Three leads run from a mower's wet nose into its dry body through a steel tube. This plug closes the tube round them.

- Tube: 13 mm bore, 17 mm outside, both with 0.5 mm chamfers at the end.
- Leads, from the tube's axis with z 0 at its end face: one of 5 mm at (0, -2.2), two of 1.6 mm at (±1.8, 2.6).
- Once plugged, the tube's end is pushed through two bearings of 17 mm bore.
- The nose rocks 8° each way and twists the leads a little.
- Splash from a hose on one side, electronics on the other.
- 8,000 a year, fitted by hand without glue; it must not slip down the tube.

Rubber can seal bore and leads with a single squeeze. The plug is 13.6 mm across for a 13 mm bore. Being pressed in by 0.6 mm also closes its three holes onto the leads, so the holes are moulded at the leads' own sizes, 5 and 1.6 mm. At least 1.8 mm of rubber remains between them.

EPDM stays elastic outdoors and gives with the leads as the nose rocks.

The plug reaches 8 mm into the tube. The last millimetre tapers to 12 mm, so a thumb can start it. A flange 1.5 mm thick stops it at the tube's end. That flange is 16 mm wide: wider than the chamfered bore, yet small enough to follow the tube through the 17 mm bearings.

It is compression-moulded, parted under the flange, where the flash does no harm to the sealing length.

The part in build123d (millimetres):

```python
"""Harness grommet. Closes the pivot's bore round the harness; origin: under its flange."""

from build123d import *

HARNESS_D, CHARGE_D = 5, 1.6  # the nose harness: a sensor lead of 8 x 0.14 mm2 and two charging wires of 0.34 mm2
HARNESS = [(0, 2.2, HARNESS_D), (1.8, -2.6, CHARGE_D), (-1.8, -2.6, CHARGE_D)]  # x, height over the tube's axis (the part's -y), diameter
PIVOT_BORE = 13
SUB = Mode.SUBTRACT


def turned(*profile):
    """A round body from its (radius, z) points."""
    with BuildPart() as body:
        with BuildSketch(Plane.XZ):
            Polygon(*profile, align=None)
        revolve(axis=Axis.Z)
    return body.part


def rod(d, z0, z1):
    return turned((0, z0), (d / 2, z0), (d / 2, z1), (0, z1))


tight = PIVOT_BORE / 2 + 0.3
with BuildPart() as grommet:
    add(turned((0, 1.5), (8, 1.5), (8, 0), (tight, 0), (tight, -7), (tight - 0.8, -8), (0, -8)))
    for x, z, d in HARNESS:
        with Locations((x, -z)):
            add(rod(d, -8, 1.5), mode=SUB)

result = grommet.part
```
